On each side of a tracked carrier, the rear of the outer frame needs an upright between its upper and lower beams. The same part should keep hands and branches out of the belt where it turns round the rear idler.

Datum: the idler's axis for y (forward positive); heights are from the ground.
- Upper beam: flat outer face, M10 threads at y = -72 and +1 mm, height 402 mm. Removable joint. The deck begins at 427.7 mm.
- Lower beam: outer face in the same plane, height 140 to 232 mm, starting at y = -97 and running forward. Permanent joint.
- The belt's outside is 156 mm from the idler's axis, which is at 156 mm. From the datum, the tensioner's screw can set the idler 20 mm further back, and its spring can push it another 16 mm. Cover the belt from the side from 160 mm upward, behind the axis.
- Keep at least 120 mm above the ground.
- Only 3 mm is free outside the beams before the vehicle's width limit, which doesn't count bolt heads.
- Load: 1.8 kN upright, after a blow on the idler.

Both sides together: 600 a year.

Three millimetres of room and two beam faces in one plane call for a flat plate. I laser-cut it from 2.28 mm S355; being flat, the same piece serves left and right.

Above the lower beam it stands free for 145 mm and is at least 150 mm wide. As a pinned strut it would buckle at about 14 kN, well over the 1.8 kN load.

Its outline follows the guard's job. Behind the idler it swells out to y = -207 mm, 51 mm past the belt's rear (15 mm with the idler fully back), and slopes in above, where the belt curves away. The lower edge is at 132 mm, with the rear corner cut off at a slant to slide over stumps. The slant's upper corner is at 165 mm: with the idler fully back, the belt at 160 mm height reaches y = -192 mm, and the plate there reaches -199 mm. A slant from 190 mm would reach only -181 mm, and leave up to 11 mm of belt bare between 160 and 172 mm. Corners are rounded by 8 to 20 mm, and tumbling takes off the sharp edges.

Two 11 mm holes take the M10 bolts. The top ends 3 mm below the deck. It is welded to the lower beam and painted with it.

The model, in build123d:

```python
"""Rear post.

y points forward, with the idler's axis at y = -543; z is the height above the ground; x = 0 is the middle of the sheet.
"""

from math import acos, sin, tan
from build123d import *

SHEET = 2.28
CLEAR = {3: 3.4, 4: 4.5, 5: 5.5, 6: 6.6, 8: 9, 10: 11, 14: 14.5, 16: 17}
DECK_Z = 430
FRAME_TOP = DECK_Z - SHEET
TOP_BEAM = (25.4, 50.8, 1.6)
TOP_BEAM_Z = FRAME_TOP - TOP_BEAM[1] / 2
POST_TOP = FRAME_TOP - 3
REAR_POST = [(-648, POST_TOP, 8), (-662, 305, 20), (-750, 258, 20), (-750, 165, 20), (-700, 132, 20), (-516, 132, 20), (-496, 152, 10), (-496, POST_TOP, 8)]
POST_BOLTS = {"rear": (-615, -542), "middle": (30, 100), "front": (630, 692)}


def path(points, closed=False):
    """A wire through corners (x, y) or (x, y, radius)."""
    corners, edges, marks = [Vector(p[0], p[1]) for p in points], [], []
    for k, (p, at) in enumerate(zip(points, corners)):
        if len(p) < 3 or not p[2]:
            marks.append([at])
            continue
        a, b = (corners[k - 1] - at).normalized(), (corners[(k + 1) % len(points)] - at).normalized()
        half = acos(a.dot(b)) / 2
        marks.append([at + a * (p[2] / tan(half)), at + (a + b).normalized() * (p[2] / sin(half) - p[2]), at + b * (p[2] / tan(half))])
    for k, mark in enumerate(marks):
        if len(mark) == 3:
            edges.append(Edge.make_three_point_arc(*mark))
        if closed or k + 1 < len(marks):
            edges.append(Edge.make_line(mark[-1], marks[(k + 1) % len(marks)][0]))
    return Wire(edges)


def outline(points):
    """The face inside corners (x, y) or (x, y, radius), looking up."""
    turning = sum(a[0] * b[1] - b[0] * a[1] for a, b in zip(points, [*points[1:], points[0]]))
    return Face(path(points if turning > 0 else points[::-1], closed=True))


def holes(d, points, plane=Plane.XY, depth=None):
    """Holes square to a plane: right through, or to that depth on each side of it."""
    with Locations(plane), Locations(*points):
        Hole(d / 2, depth)


def post(edge, bolts, t=SHEET):
    extrude(Plane.YZ * outline(edge), t / 2, both=True)
    holes(CLEAR[10], [(y, TOP_BEAM_Z) for y in bolts], Plane.YZ)


with BuildPart() as p:
    post(REAR_POST, POST_BOLTS["rear"])

result = p.part
```
